On each side of a guided vehicle a suspension arm of 8 mm steel swings 2.7° each way, and a coil spring round a fixed upright rod of 12 mm has to press it down. The piece wanted joins the arm to that spring: the rod's centre is 22 mm from the arm's outer face and 290 mm from its pivot, the spring is 30 mm outside and 24 mm inside, and a tyre runs 30 mm from the rod's centre on the side toward the pivot. Normal spring force is about 100 N, but rubber buffers of 22 mm diameter on the same rod end the travel from above and below, and may push with 1,000 N when a caster hangs over a hole; 400 pieces a year.

The buffers decide the thickness, not the spring. At 1,000 N and 22 mm from the arm, the root carries 22 N m. A tab 40 mm wide and 8 mm thick has 40 x 8²/6 = 427 mm³ there, so the stress is 52 MPa, which suits S235 and a weld.

It is a flat laser-cut plate with its straight edge welded to the arm's face, and it is coated with the arm. The width leaves 10 mm to the tyre, and the far corners are rounded to 12 mm.

The rod passes through a 15.5 mm hole, 1.75 mm clear all round. Swinging through 2.7° at a radius of 290 mm shifts the hole by only 0.3 mm lengthways, so the rest is left for scatter in the weld. The hole is still small enough for the 22 mm buffers and the spring to bear on the plate round it.

CAD program (build123d, mm):

```python
"""Spring tab."""

from build123d import *

SPRING_OUT = 22
TAB_T, TAB_W = 8, 40
ROD_D = 12


def figure(points, plane=Plane.XY):
    """A closed outline. A third number rounds that corner; a negative one chamfers it."""
    with BuildSketch(plane) as sketch:
        with BuildLine():
            Polyline([p[:2] for p in points], close=True)
        make_face()
        for x, y, size in (p for p in points if len(p) > 2):
            corner = sketch.vertices().sort_by_distance((x, y, 0))[0]
            fillet(corner, size) if size > 0 else chamfer(corner, -size)
    return sketch.sketch


def holes(points, d, depth=None):
    with Locations(*points):
        Hole(d / 2, depth)


with BuildPart() as part:
    w = TAB_W / 2
    extrude(figure([(-w, -SPRING_OUT), (w, -SPRING_OUT), (w, w, 12), (-w, w, 12)]), TAB_T)
    holes([(0, 0)], ROD_D + 3.5)

result = part.part
```
